A glass code disc has to be carried on the end of a motor shaft, and its angle must be adjustable once the encoder is assembled. The shaft ends in a tail 3.99 mm in diameter and 7 mm long behind a 5.9 mm shoulder. The disc is 26 mm across, 1 mm thick and weighs 1.1 g; its bore is 11.6 mm with a flat 5.25 mm from the centre, its near face must lie 1.2 mm behind the shoulder, and its track is centred under a camera before bonding. A tool reaches in from the side only through an opening between 3.3 and 9.1 mm behind the shoulder. The rotor accelerates at up to about 230,000 rad/s², and 20,000 hubs are needed each year.

The gap to the sensor should not depend on an assembler, so the hub simply stops on the shaft's shoulder, and its flange, 1.2 mm thick and 14 mm across, sets the disc's height.

Bore, disc seat and flange are turned in one chucking from aluminium 6061-T6, which keeps them concentric and the inertia low. The seat is 11.5 mm, so the disc can shift 0.05 mm each way while it is centred, and is then glued to the flange.

One M2.5 set screw, 4.6 mm behind the shoulder, clamps the hub within reach of the side opening. A flat 5.2 mm from the axis gives the thread a square start, hides a 3 mm screw fully, and clocks the disc by the flat in its bore.

The disc needs ½ × 0.0011 × (0.013² + 0.0058²) × 230,000 = 0.0256 N m at full acceleration, and the hub's own inertia of 3.7 × 10⁻⁸ kg m² adds 0.0085 N m. The screw carries both, 0.034 N m, a light duty.

The part in CadQuery (millimetres):

```python
"""Disc hub."""

import cadquery as cq

LEAD_IN = 0.3
TAIL_D = 4
HUB_D = 11.5
HUB_L = 7
HUB_FLANGE_D = 14
HUB_FLANGE_T = 1.2
GRUB_D = 2.5
GRUB_AT = 4.6
HUB_FLAT = 5.2  # under the set screw; it clocks the disc's pattern to the screw within 1.5 degrees

hub = (
    cq.Workplane("XY")
    .circle(HUB_FLANGE_D / 2)
    .extrude(HUB_FLANGE_T)
    .faces(">Z")
    .workplane()
    .circle(HUB_D / 2)
    .extrude(HUB_L - HUB_FLANGE_T)
    .faces(">Z")
    .workplane()
    .hole(TAIL_D)
    .faces("<Z or >Z")
    .edges()
    .chamfer(LEAD_IN)
)

flat = (
    cq.Workplane("XY")
    .box(HUB_D, HUB_D, HUB_L, centered=(True, False, False))
    .translate((0, HUB_FLAT, HUB_FLANGE_T))
)
grub = (
    cq.Workplane("XZ", origin=(0, HUB_D / 2, GRUB_AT))
    .circle(GRUB_D / 2)
    .extrude(HUB_D / 2)
)

result = hub.cut(flat).cut(grub)
```
